We need something to locate the battery on the floor of a mobile robot. The pack is 160 wide, 255 long and 125 high, with its edges rounded to 4 mm, and weighs 7.5 kg. It is lowered in from above at assembly and slides out to the rear for service, so nothing fixed may stand behind it.

Take the pack's centre as datum. Below is a flat 8 mm mild-steel chassis plate, and the tray stays on it for life. Two hold-down straps, 24 wide, cross the pack 97.5 behind and 59.5 ahead of its centre; their legs' inner faces stand at x ±84.5. Separate stops hold the rear face. Hard acceleration pushes the pack sideways or forward with about 31 N. Indoors, dry, 300 a year.

The straps hold the pack down, so the tray only has to stop it sliding forward and sideways. A shallow pan with three flanges does that: left, right and front. The rear stays open for removal.

It is laser cut and folded from 3 mm DC01, thick enough to be stitch welded to the 8 mm chassis plate. The inside is 161 wide, which leaves 0.5 mm at each side of the pack. The outer faces then stand at 83.5, 1 mm inside the strap legs. That leaves little room for a bead, so the weld stitches run along the sides, clear of the straps. The flanges are 20 high, ample for 31 N, and low enough to lift the pack over easily.

The flanges stop 8 mm short of the front corners, so the three bends don't meet and no corner needs closing.

The model, in CadQuery:

```python
"""Battery tray. The origin lies on the chassis plate, under the pack's centre; the front is toward +y."""

import cadquery as cq

BATTERY = (160, 255, 125)
PAN_H = 20
PAN_T = 3

PAN = (BATTERY[0] + 1, BATTERY[1] + 1)
PAN_CORNER = 8
BEND_R = PAN_T  # inside radius of one thickness

# floor and side walls
side_length = PAN[1] - 2 * PAN_CORNER
side_space = (
    cq.Workplane("XY", origin=(0, 0, PAN_T))
    .box(PAN[0], side_length, PAN_H, centered=(True, True, False))
    .edges("|Y and <Z")
    .fillet(BEND_R)
)
sides = (
    cq.Workplane("XY")
    .box(PAN[0] + 2 * PAN_T, side_length, PAN_H, centered=(True, True, False))
    .edges("|Y and <Z")
    .fillet(BEND_R + PAN_T)
    .cut(side_space)
)

# floor and front wall, open to the rear
front_width = PAN[0] - 2 * PAN_CORNER
front_length = PAN[1] - PAN_CORNER
rear = PAN_CORNER - PAN[1] / 2
front_space = (
    cq.Workplane("XY", origin=(0, rear, PAN_T))
    .box(front_width, front_length, PAN_H, centered=(True, False, False))
    .edges("|X")
    .edges("<Z")
    .edges(">Y")
    .fillet(BEND_R)
)
front = (
    cq.Workplane("XY", origin=(0, rear, 0))
    .box(front_width, front_length + PAN_T, PAN_H, centered=(True, False, False))
    .edges("|X")
    .edges("<Z")
    .edges(">Y")
    .fillet(BEND_R + PAN_T)
    .cut(front_space)
)

result = sides.union(front)
```
